Soft tip for the darts of a toy launcher for children from six. It should stick to smooth surfaces and must be harmless if it hits a face. Datum: the shoulder at the front of the dart's shaft, on its axis, measured forward.

- The shaft is 4.5 mm thick. In front of its shoulder is a neck, 2.6 mm thick and 2.6 mm long, then a barb that starts at 3.4 mm and tapers to 2 mm at its end, 5 mm from the shoulder.
- Three darts sit side by side in the launcher, with axes 15.4 mm apart, and must not touch.
- The launcher's spring gives at most 0.03 J; a dart can't carry more.
- A child presses the dart in with up to 20 N on the tip.
- The tip must stay on the shaft.
- Three a toy: 300,000 a year.

A suction cup does both jobs: it sticks, and it spreads the blow over a wide, soft face. It is as wide as its neighbours allow, 15 mm, which leaves 0.4 mm between cups. The dish is 2 mm deep and ends in a thin lip, 0.7 mm high, that can follow a surface.

TPU is soft enough to seal and to be pulled off the mould's core, although the pocket has an undercut. That pocket copies the shaft's barb with 0.02 to 0.03 mm of room at its sides. The barb's step of 0.4 mm catches in the cup, and a solvent bond keeps it from slipping off.

Between the pocket and the dish 1.8 mm of rubber remains, so the hard shaft can't strike through. The hub is about 5.2 mm thick, just wider than the shaft, and the whole cup is 9 mm high.

The model, in CadQuery:

```python
"""Dart cup. Z = 0 is the front of the lip; Z runs backward, and the shaft's shoulder lies at Z = CUP_H."""

import cadquery as cq

CUP_D = 15
CUP_H = 9
DART_NECK = 2.6
DART_BARB = 3.4

r, neck, barb = CUP_D / 2, DART_NECK / 2 + 0.02, DART_BARB / 2 + 0.03
cup = (
    cq.Workplane("XZ")
    .moveTo(r - 0.5, 0)
    .radiusArc((1, 2), -13)
    .lineTo(0, 2)
    .lineTo(0, CUP_H - 5.2)
    .lineTo(0.97, CUP_H - 5.2)
    .lineTo(barb, CUP_H - 2.58)
    .lineTo(neck, CUP_H - 2.58)
    .lineTo(neck, CUP_H)
    .lineTo(2.55, CUP_H)
    .lineTo(2.7, 3.2)
    .radiusArc((r, 0.7), 16)
    .lineTo(r, 0)
    .close()
    .revolve(360, (0, 0, 0), (0, 1, 0))
)

result = cup
```
